This seal lies between the top of a charger's welded steel column and its sheet cap. Live mains terminals stand below it.

- The column's top edge is a rectangle of 180 x 140 mm outside, with 2 mm walls. It is welded, not machined flat.
- A rubber grommet fills a notch in the front wall, level with the top. It reaches from 1.5 mm in front of the wall's outer face to 3.5 mm behind it.
- The cap is 180 x 149 mm inside, centred on the column, with inner bend radii of 1.5 mm.
- With the cap screwed on, 2 mm remain between it and the column's edge.
- The seal must stay in the cap when an electrician takes that off.
- Outdoors, -25 to 50 °C, IP54.
- Yearly need: 2,000.

I use closed-cell EPDM foam, which does not soak up water and bears weather, with an adhesive back that keeps it in the cap. A steel-rule die cuts it in one stroke.

It is 3 mm thick. In the 2 mm gap it is squeezed by a third, and that 1 mm of travel takes up the unevenness of a welded edge.

I make it a full pad of 179 x 146 mm rather than a frame. A frame would have to be laid accurately over 2 mm walls and would need extra width at the grommet. The pad covers both wherever they lie. At the front it reaches 3 mm beyond the column, past the grommet's 1.5 mm lip. Across the width it ends 0.5 mm inside the column's outer faces, which leaves 1.5 mm of each side wall under foam. The corners have a radius of 2 mm.

The model, in build123d:

```python
"""Cap gasket."""

import math
from build123d import *

THICK_FOAM_T = 3
COLUMN_W = 180
COLUMN_D = 140
CAP_PAD = (COLUMN_W - 1, COLUMN_D + 6)
RIGHT = (1, 0, 0)
REAR = (0, 1, 0)
UP = (0, 0, 1)


def across(axis, at=0):
    """The sketch plane square to an axis. Its coordinates are y, z for X; x, z for Y; x, y for Z."""
    return {"X": Plane.YZ.offset(at), "Y": Plane.XZ.offset(-at), "Z": Plane.XY.offset(at)}[axis]


def outline(corners):
    """A face with straight sides through corners (u, v) or (u, v, radius)."""
    ends, edges = [], []
    for k, corner in enumerate(corners):
        here, radius = Vector(*corner[:2]), corner[2] if len(corner) > 2 else 0
        back, ahead = ((Vector(*corners[i % len(corners)][:2]) - here).normalized() for i in (k - 1, k + 1))
        half = math.radians(back.get_angle(ahead)) / 2
        ends.append([here + way * (radius / math.tan(half)) for way in (back, ahead)])
        if radius:
            crown = here + (back + ahead).normalized() * (radius / math.sin(half) - radius)
            edges.append(Edge.make_three_point_arc(ends[-1][0], crown, ends[-1][1]))
    edges += [Edge.make_line(a[1], b[0]) for a, b in zip(ends, ends[1:] + ends[:1]) if (a[1] - b[0]).length > 1e-6]
    face = Face(Wire(edges))
    return face if face.normal_at().Z > 0 else -face


def oblong(w, h, radius=0, at=(0, 0)):
    return outline([(at[0] + u * w / 2, at[1] + v * h / 2, radius) for u, v in ((-1, -1), (1, -1), (1, 1), (-1, 1))])


def prism(sketch, axis, span, mode=Mode.ADD, taper=0):
    """Extrudes a sketch along an axis, from span[0] to span[1]."""
    way = Vector({"X": RIGHT, "Y": REAR, "Z": UP}[axis]) * math.copysign(1, span[1] - span[0])
    faces = [across(axis, span[0]) * face for face in sketch.faces()]
    faces, length = [f if f.normal_at().dot(way) > 0 else -f for f in faces], abs(span[1] - span[0])
    if taper:  # drafted upright, so that its sides stay planes and cones
        seat = Plane(faces[0]).location
        drafted = Solid.extrude_taper(seat.inverse() * faces[0], (0, 0, length), taper)
        add(seat * (drafted if drafted.center().Z > 0 else drafted.mirror(Plane.XY)), mode=mode)
    else:
        extrude(faces, amount=length, dir=way, mode=mode)


with BuildPart() as gasket:
    prism(oblong(*CAP_PAD, 2), "Z", (0, THICK_FOAM_T))

result = gasket.part
```
